Background: a telescopic boom's inner tube slides 650 mm in and out of the outer one, at up to 45 mm/s. One of these pads on each side of the mouth keeps it central.
Requirements:
- Space between the two steel tube walls: 6 mm, of which a 0.5 mm shim behind the pad takes a part. About 0.5 mm of play should remain.
- It is held by two M4 screws that come through the outer wall from outside, one above the other and 50 mm apart. They must not reach the sliding face.
- Side force up to 2 kN, on sloping ground.
- It runs without regular greasing, in dust and damp, and is a spare part that a fitter changes.
- 400 a year.

Acetal slides on painted or bare steel without grease and takes up little water, so it keeps its size in the damp. The gap gives the thickness: 6 - 0.5 - 0.5 = 5 mm.

The screws come from behind, and threads cut in the plastic itself would soon strip, so they go into threaded inserts. The pad has two 5 mm holes for them, 50 mm apart; inserts 4 mm long stay 1 mm below the sliding face, and that is the wear allowance.

The pad is 80 mm high and 60 mm along the boom. The inner tube's round corner and the outer tube's sloping end leave about 3,500 mm² of it bearing, so 2 kN gives about 0.6 MPa and wear will be slow. The corners have a radius of 6 mm. The outline is laser-cut from sheet, which needs no mould for 400 pads a year, and the holes are reamed to size for the inserts.

The part in FreeCAD (millimetres):

```python
"""Mouth side pad, drawn lying flat about its middle: x is its height on the boom, y runs along the boom, z is its thickness."""

import FreeCAD as App
import Part
from FreeCAD import Vector

PAD_W = 80
PAD_L = 60
PAD_THIN = 5
PAD_PITCH = 50
INSERT_D = 5  # heat-set inserts M4
SIDES = (1, -1)  # the two ways from the middle; here up and down the boom's side


def holes(shape, d, depth, *points):
    for x, y in points:
        shape = shape.cut(Part.makeCylinder(d / 2, depth + 2, Vector(x, y, -1)))
    return shape


def block(size, at=(0, 0, 0), r=0):
    """A box that stands on the point at, its upright edges rounded."""
    w, d = size[0] / 2, size[1] / 2
    box = Part.makeBox(*size, Vector(*at) - Vector(w, d, 0))
    if r:
        middle = at[2] + size[2] / 2
        box = box.makeFillet(r, [e for e in box.Edges if abs(e.CenterOfMass.z - middle) < 1e-6])
    return box


length = PAD_L
t = PAD_THIN
hole = INSERT_D
width = PAD_W

pad = block((width, length, t), r=6)
pad = holes(pad, hole, t, *[(s * PAD_PITCH / 2, 0) for s in SIDES])

result = pad
Part.show(result)
```
